At the outer end of each arm of a six-rotor aircraft, a motor plate and a foot plate lie 42 mm apart with the 30 mm arm tube midway between them. Two split clamps, centred 25 mm inward and 25 mm outward of the motor's axis, join the three, and this part is one half of such a clamp. M3 bolts run through both plates 18 mm to either side of the tube. Toward the motor, screw heads reach to 6.5 mm from the bolts' line; away from it the foot plate ends after 5 mm. The plates are 46 mm wide here. One half in four must also hold a 3 mm dowel, upright on the tube's centre line, that fixes the motor's position. Each clamp passes 25 N of lift and, from the motor's 1.25 N m, 25 N sideways. Total: 9,600 a year, and every gram sits at the end of an arm.

The loads are small, so weight and quantity lead. All four halves at a motor are made alike, dowel hole included, which leaves one part to make and stock.

Each half is only 7 mm long, which keeps it 3 mm clear of the screw heads on one side and 1.5 mm inside the foot plate's edge on the other. So short a piece is hard to hold. It is milled from 6061-T6 flat bar on a carrier, drilled and reamed in a jig, and anodised.

The half is 44 mm wide with a 15 mm radius seat. It ends 0.5 mm before the tube's middle, so a pair keeps a 1 mm slit and the bolts really grip the tube. Two triangular windows leave 2.2 mm walls round the seat and along the edges. The 3.4 mm bolt holes keep 1.8 mm of metal on either side along the tube, and 1.3 mm toward the seat, beside the slit.

The dowel is pressed into a 3 mm hole through the crown, where the metal is 6 mm deep.

The model, in CadQuery:

```python
"""Motor clamp, drawn as an upper half; a lower one is turned over. x runs along the tube from the bolts' line, z up from the tube's axis."""

import math

import cadquery as cq

GAP = 42  # between the motor plate and the foot plate
M3_CLEAR = 3.4
TUBE_D = 30
DOWEL_D = 3
CLAMP_W, CLAMP_SLIT, CLAMP_WALL, CLAMP_BOLT_Y = 44, 1, 2.2, 18
CLAMP_WINDOW_FROM, CLAMP_WINDOW_R = 8.5, 1.6  # the windows' lower edge and corner radius
MOTOR_CLAMP_L = 7


def clamp_window(length):
    """A triangular window beside the tube, drawn through its corners' centres and grown by their radius."""
    r = TUBE_D / 2 + CLAMP_WALL + CLAMP_WINDOW_R
    side = CLAMP_W / 2 - CLAMP_WALL - CLAMP_WINDOW_R
    bottom = CLAMP_WINDOW_FROM + CLAMP_WINDOW_R
    top = GAP / 2 - CLAMP_WALL - CLAMP_WINDOW_R
    return (
        cq.Workplane("YZ")
        .moveTo(math.sqrt(r**2 - bottom**2), bottom)
        .lineTo(side, bottom)
        .lineTo(side, top)
        .lineTo(math.sqrt(r**2 - top**2), top)
        .threePointArc(
            (r * math.cos(math.pi / 4), r * math.sin(math.pi / 4)),
            (math.sqrt(r**2 - bottom**2), bottom),
        )
        .close()
        .offset2D(CLAMP_WINDOW_R, "arc")
        .extrude(length / 2, both=True)
    )


def clamp_half(length, bolts):
    """Half a tube clamp: a seat, two bolting flanges and two triangular windows."""
    seat = cq.Workplane("YZ").circle(TUBE_D / 2).extrude(length, both=True)
    window = clamp_window(length)
    holes = cq.Workplane("XY").pushPoints(bolts).circle(M3_CLEAR / 2).extrude(GAP)
    return (
        cq.Workplane("XY", origin=(0, 0, CLAMP_SLIT / 2))
        .box(length, CLAMP_W, (GAP - CLAMP_SLIT) / 2, centered=(True, True, False))
        .cut(seat)
        .edges("|X")
        .fillet(0.6)
        .cut(window)
        .cut(window.mirror("XZ"))
        .cut(holes)
    )


blank = clamp_half(MOTOR_CLAMP_L, [(0, CLAMP_BOLT_Y), (0, -CLAMP_BOLT_Y)])
# All four halves at a motor are alike; the lower one on the inward side gets the dowel
clamp = blank.cut(cq.Workplane("XY").circle(DOWEL_D / 2).extrude(GAP))

result = clamp
```
